We need 1,500 plates a year to close the free end of an indoor screw slide and let it stand upright on M4 screws at 10 mm pitch. Heights are from the slide's underside, widths from its mid-plane. The frame has M4 threads at ±17.5 mm, height 16 mm; the cover has M2.5 threads at ±9.5 mm, height 39 mm. The lead screw's journal reaches 5 mm past the frame's end at height 25 mm and runs in a 5 x 11 x 5 mm ball bearing. Rubber stops with stems 4.5 mm thick and long sit at ±17 mm, height 34 mm, and push outward with 400 N together in a jam. Two slots in each side must stay open for loading: a 4.3 mm round one centred at ±18.4 mm, height 25 mm, and one at height 4.6 mm for square nuts, 5.5 x 1.8 mm, lying 17 to 19.8 mm out. Stay within the frame's 42 mm width and below 47 mm.

The outer face has to be flat to stand on, so every screw head must sink into the plate. That and the bearing set the thickness at 8 mm: the bearing seat and its relief take 6 mm and leave 2 mm closed behind. The M4 heads lie in notches 4.8 mm deep, with 3.2 mm under them.

I mill it from 6061 flat bar, inner face first, so that the bearing seat and screw holes share one set-up. The seat is 11.05 mm, which leaves room for anodising and bonding compound.

Six M4 threads in two columns take the upright mounting. Notches right through the edges let a switch slide into the round slots. For the square nuts, pockets 6 mm deep in the inner face let a nut in from the side and along its slot. The stops' stems are squeezed into 4 mm holes, 6.5 mm deep. The plate is 41.5 mm wide and 43 mm high, inside both limits.

The part in FreeCAD (millimetres):

```python
"""End plate."""

import FreeCAD as App
import Part
from FreeCAD import Vector

CLEAR = {2: 2.2, 2.5: 2.9, 3: 3.4, 4: 4.5}
SIDES = (-1, 1)
WIDTH = 42
AXIS_Z = 25
SENSOR_Y = 18.4
TEE_Z = 4.6
PORT_Y, PORT_Z = 17.5, 16
PORTS = [(s * PORT_Y, PORT_Z) for s in SIDES]
LOBE_Y = 9.5
LOBE_Z = 39
LOBES = [(s * LOBE_Y, LOBE_Z) for s in SIDES]
PLATE_T, CORNER = 8, 4
END_W, END_H, END_FOOT_R = 41.5, 43, 1
NOTCH_W, NOTCH_DEPTH, SENSOR_NOTCH_W = 8, 4.8, 4.4
LOBE_BORE, LOBE_BORE_DEPTH = 5, 2.7
NUT_POCKET_W, NUT_POCKET_IN, NUT_POCKET_DEPTH, NUT_POCKET_R = 5.8, 4.4, 6, 1.6  # holds a square nut inside the T-slot's outline
STAND_HOLES = [(s * 10, 10.5 + 10 * i) for s in SIDES for i in range(3)]
BEARING_W = 5
RELIEF_D = 8.5
RELIEF = 1
BEARING_SEAT = 11.05  # with room for anodising and retaining compound
BUMPER_Y = 17
BUMPER_Z = 34
STEM_HOLE = 4
STEM_HOLE_DEPTH = 6.5
BUMPERS = [(s * BUMPER_Y, BUMPER_Z) for s in SIDES]


def holes(x, points, diameter, depth):
    """Cylinders from the plane at x, against its normal if depth is negative."""
    return [Part.makeCylinder(diameter / 2, abs(depth), Vector(x, y, z), Vector(depth, 0, 0))
            for y, z in points]


def notches(x, y, z, width, depth):
    """Two round-ended notches, open to the sides."""
    r = width / 2
    shapes = []
    for side in SIDES:
        a = Vector(x, side * (y + width), z - r)
        b = Vector(x, side * y, z - r)
        tip = Vector(x, side * (y - r), z)
        c = Vector(x, side * y, z + r)
        d = Vector(x, side * (y + width), z + r)
        wire = Part.Wire([Part.LineSegment(a, b).toShape(), Part.Arc(b, tip, c).toShape(),
                          Part.LineSegment(c, d).toShape(), Part.LineSegment(d, a).toShape()])
        shapes.append(Part.Face(wire).extrude(Vector(depth, 0, 0)))
    return shapes


def end_plate_blank(x):
    w = END_W / 2
    outline = [(-w, 0), (w, 0), (w, END_H - CORNER), (w - CORNER, END_H),
               (CORNER - w, END_H), (-w, END_H - CORNER), (-w, 0)]
    wire = Part.makePolygon([Vector(x, y, z) for y, z in outline])
    blank = Part.Face(wire).extrude(Vector(PLATE_T, 0, 0))
    feet = [e for e in blank.Edges
            if e.CenterOfMass.z < 0.01 and abs(e.CenterOfMass.y) > w - 0.01]
    return blank.makeFillet(END_FOOT_R, feet)


def nut_pockets(x):
    """Let square nuts into the T-slots."""
    pockets = []
    for side in SIDES:
        corner = Vector(x - NUT_POCKET_DEPTH, side * WIDTH / 2 - NUT_POCKET_IN, TEE_Z - NUT_POCKET_W / 2)
        box = Part.makeBox(NUT_POCKET_DEPTH, 2 * NUT_POCKET_IN, NUT_POCKET_W, corner)
        corners = [e for e in box.Edges if abs(e.CenterOfMass.x - x + NUT_POCKET_DEPTH / 2) < 0.01]
        pockets.append(box.makeFillet(NUT_POCKET_R, corners))
    return pockets


inner, outer = 0, -PLATE_T
plate = end_plate_blank(outer)
plate = plate.cut(notches(outer, SENSOR_Y, AXIS_Z, SENSOR_NOTCH_W, PLATE_T))
plate = plate.cut(notches(outer, PORT_Y, PORT_Z, NOTCH_W, NOTCH_DEPTH))
plate = plate.cut(nut_pockets(inner))
for cutters in [holes(outer, PORTS, CLEAR[4], PLATE_T), holes(outer, STAND_HOLES, 4, PLATE_T),
                holes(outer, LOBES, CLEAR[2.5], PLATE_T), holes(outer, LOBES, LOBE_BORE, LOBE_BORE_DEPTH),
                holes(inner, [(0, AXIS_Z)], BEARING_SEAT, -BEARING_W),
                holes(inner, [(0, AXIS_Z)], RELIEF_D, -BEARING_W - RELIEF),
                holes(inner, BUMPERS, STEM_HOLE, -STEM_HOLE_DEPTH)]:
    plate = plate.cut(cutters)

result = plate.removeSplitter()
Part.show(result)
```
